A steel strap 40 mm wide crosses the top of a tractor's 13 kg starter battery, 175 mm from leg to leg, and when it is screwed down 7 mm remains between strap and battery. Something has to fill that gap and keep the battery from hopping and rattling on rough concrete, without loading its plastic case at one spot; it must bear diesel vapour and some acid, and 100 are needed a year.

The gap varies with the battery's moulding and the strap's bends, so the filler has to be springy. I take closed-cell nitrile foam, which bears fuel vapour and doesn't soak up liquid.

A free thickness of 10 mm is squeezed to 7, or 30 %. That still leaves some pressure if the gap comes out a millimetre or two larger. The pad covers the strap's full 40 mm and is 165 mm long, 5 mm short of each leg, so it lies flat and clear of the bends.

Foam of this kind presses with some 40 kPa at that squeeze. Over 165 × 40 mm that is about 260 N, twice the battery's weight and well spread. The pad is a plain rectangle, knife-cut from sheet and glued under the strap, so that it isn't lost when the battery is changed. It mustn't be laser-cut: most nitrile foam is blended with PVC, which gives off hydrogen chloride when it burns.

CAD program (CadQuery, mm):

```python
"""Battery pad."""

import cadquery as cq

PAD_T = 10
STARTER = (175, 242, 190)
CLAMP_W = 40

length = STARTER[0] - 10
width = CLAMP_W

result = cq.Workplane("XY").rect(length, width).extrude(-PAD_T)
```
